In an inspection head, a camera hangs upright in front of a focusing slide. This part joins the two and sets how far the lens stands out.

- Slide table: 50 x 50 mm, upright, with four M4 threads 9 mm deep at ±20 mm across and ±12 mm in height.
- Camera: 29 x 29 mm and 42 mm tall, with the lens pointing down. Its back has four M3 threads, only 4 mm deep, at ±9 mm across and ±10 mm in height.
- The lens axis must lie 32 mm in front of the table.
- Camera, lens and filter weigh 0.22 kg and are braked at up to 37 m/s².
- The camera is fitted to this part on the bench, and the pair then goes on the slide.

Half the camera takes 14.5 of the 32 mm, so the part must be 17.5 mm thick. The braking load is only 0.22 x 37 = 8 N, and a solid block of 6061-T6 is the simplest thing that fills the gap. It is 50 mm wide like the table, and 40 mm high.

The two sets of screws come from opposite sides. The camera's M3 screws enter from the back, with their heads sunk 4.5 mm so that the block lies flat on the table. That leaves 13 mm under the heads, and an M3 x 16 screw enters the camera by 3 mm, short of the bottom of its thread.

The M4 screws enter from the front. Their recesses begin 16 mm from the middle and the camera ends at 14.5 mm, so a key passes beside the camera while it is in place. Both patterns are counterbored on the mill.

The part in CadQuery (millimetres):

```python
"""Camera adapter, drawn lying on its back: the slide table's face is z = 0, the camera's side looks to +z, and height runs along y."""

import cadquery as cq

GROOVE = 2
BLOCK_H = 28
BLOCK_TOP = BLOCK_H - GROOVE
LENS_AHEAD = 90
PLATE_T = 12
PLATE_FRONT = BLOCK_TOP + PLATE_T
TABLE = (50, 50, 20)
CAMERA = (29, 42)
ADAPTER_H, ADAPTER_T = 40, LENS_AHEAD - PLATE_FRONT - TABLE[2] - CAMERA[0] / 2
ADAPTER_SCREWS = [(x, y) for x in (-20, 20) for y in (-12, 12)]
CAMERA_SCREWS = [(x, y) for x in (-9, 9) for y in (-10, 10)]
CLEAR = {3: 3.4, 4: 4.5, 5: 5.5, 6: 6.6, 8: 9, 10: 11}
COUNTERBORE = {3: 6.5, 4: 8, 5: 9.5, 6: 11, 8: 14.5}
HEAD_SINK = 4.5


adapter = (
    cq.Workplane("XY")
    .box(TABLE[0], ADAPTER_H, ADAPTER_T, centered=(True, True, False))
    .faces(">Z")
    .workplane()
    .pushPoints(ADAPTER_SCREWS)
    .cboreHole(CLEAR[4], COUNTERBORE[4], HEAD_SINK)
    .faces("<Z")
    .workplane()
    .pushPoints(CAMERA_SCREWS)
    .cboreHole(CLEAR[3], COUNTERBORE[3], HEAD_SINK)
)

result = adapter
```
